Back wall behind a tilting touch screen. It carries the screen's hinges and closes the front panel when the screen is tilted out.
- Datum: bench z = 0, middle x = 0; depth forward from the side plates' front edges.
- Side plates: M3 threads at x = ±54, z = 315 and 440.
- Front panel: back face 17.5 forward; opening 188 wide, z = 294 to 479. Its ribs, at x = ±97 and z = 293 to 493, close the sides. Side covers at x = ±102.
- Hinges: pins at z = 475.5; fixed leaves take M3 screws at x = ±61 and ±79, z = 487. Moving leaves, 30 × 17, hang below the pins at x = ±70, with screw heads behind them.
- The screen's lower edge can be pushed back to touch this wall. Screw heads stand behind it at (±70, 304).
- A latch plunger, 6.5 mm, passes at (63.5, 335); a cable with a 20 mm grommet at (20, 429).
- Hinge friction 0.45 N m each. 300 a year.

Top and bottom of the recess need closing, while the ribs already close the sides. A plain channel with two bends does that. I laser-cut it from 1.5 mm DC01, bend it and powder coat it dark, as it shows when the screen is out.

The channel is 201 mm wide and runs from z = 288 to 498, so its flanges clear the ribs by 3.5 mm. They reach 17 mm forward and stop 0.5 mm short of the front panel.

The hinge screws find no depth of thread in 1.5 mm sheet, so four 4.2 mm holes take clinch nuts. Below them, two windows of 32 × 19 mm give the moving leaves and their screw heads room to swing back.

When the screen is pushed in, its own screw heads would strike the wall first; 9 mm holes let them through. The latch plunger has the same size of hole, with more than 1 mm all round. The cable's grommet sits in a 20 mm hole.

CAD program (OpenSCAD, mm):

```openscad
// Screen well. z = 0 is its lower edge, 288 above the bench; y runs backward
// from the back sheet's front face, 1.5 forward of the side plates' front edges.

$fn = 96;

SHEET = 1.5;
PLATE = 6;
CLEAR_M3 = 3.4;
CLINCH_HOLE = 4.2;
SEAM_X = 102;
SEAM = 0.4;
PANEL_W = 2 * (SEAM_X - SEAM);
BEZEL_T = 12;
BEZEL_Z = 384;
HINGE_X = 70;
HINGE_L = 30;
HINGE_T = 4;
HINGE_LEAF = 17;
HINGE_HOLES = 18;
HINGE_ARM = 11.5;
HINGE_Y = BEZEL_T + SHEET;
HINGE_Z = 475.5;
WELL_Y = HINGE_Y + HINGE_T;
WELL_LOW = 288;
WELL_HIGH = 498;
WELL_SCREW_Z = [315, 440];
WELL_H = WELL_HIGH - WELL_LOW;
WELL_EDGE = 2 - WELL_Y;  // y of the open edges
BEND = 2 * SHEET;  // outer radius of the bends
HINGE_SCREW_X = [for (s = [-1, 1], h = [-1, 1]) s * HINGE_X + h * HINGE_HOLES / 2];
BACK_SCREWS = [for (x = [-HINGE_X, HINGE_X]) [x, BEZEL_Z - HINGE_Z + HINGE_ARM]];
SOCKET = [20, 45];  // the display's socket, from its middle
GROMMET_HOLE = 20;
LATCH_Z = 335;
LATCH_AXIS = 6.5;
INNER = 51;  // faces of the side plates
OUTER = INNER + PLATE;
SIDES = [-1, 1];
eps = 0.01;

// Holes through the back sheet, at [x, z] places.
module bores(d, places) {
    for (p = places)
        translate([p[0], -eps, p[1]])
            rotate([-90, 0, 0])
                cylinder(d = d, h = SHEET + 2 * eps);
}

// Side view of the well, filled, with bends of radius r and its open side at y = edge.
module outline(r, edge) {
    hull() {
        for (z = [BEND, WELL_H - BEND])
            translate([SHEET - BEND, z])
                circle(r);
        translate([edge, BEND - r])
            square([SHEET - BEND - edge, WELL_H - 2 * (BEND - r)]);
    }
}

// Bent sheet, centred on x.
module strip(width) {
    rotate([90, 0, 90])
        linear_extrude(width, center = true)
            difference() {
                outline(BEND, WELL_EDGE);
                outline(BEND - SHEET, WELL_EDGE - 1);
            }
}

difference() {
    strip(PANEL_W - 2);
    bores(CLEAR_M3, [for (s = SIDES, z = WELL_SCREW_Z) [s * (INNER + PLATE / 2), z - WELL_LOW]]);
    bores(CLINCH_HOLE, [for (x = HINGE_SCREW_X) [x, HINGE_Z + HINGE_ARM - WELL_LOW]]);
    // room for the moving leaves
    for (s = SIDES)
        translate([s * HINGE_X, SHEET / 2, HINGE_Z - HINGE_LEAF / 2 - 0.5 - WELL_LOW])
            cube([HINGE_L + 2, SHEET + 2 * eps, HINGE_LEAF + 2], center = true);
    // for screw heads and the latch
    bores(9, [for (p = concat(BACK_SCREWS, [[OUTER + LATCH_AXIS, LATCH_Z - BEZEL_Z]]))
        [p[0], BEZEL_Z + p[1] - WELL_LOW]]);
    bores(GROMMET_HOLE, [[SOCKET[0], BEZEL_Z + SOCKET[1] - WELL_LOW]]);
}
```
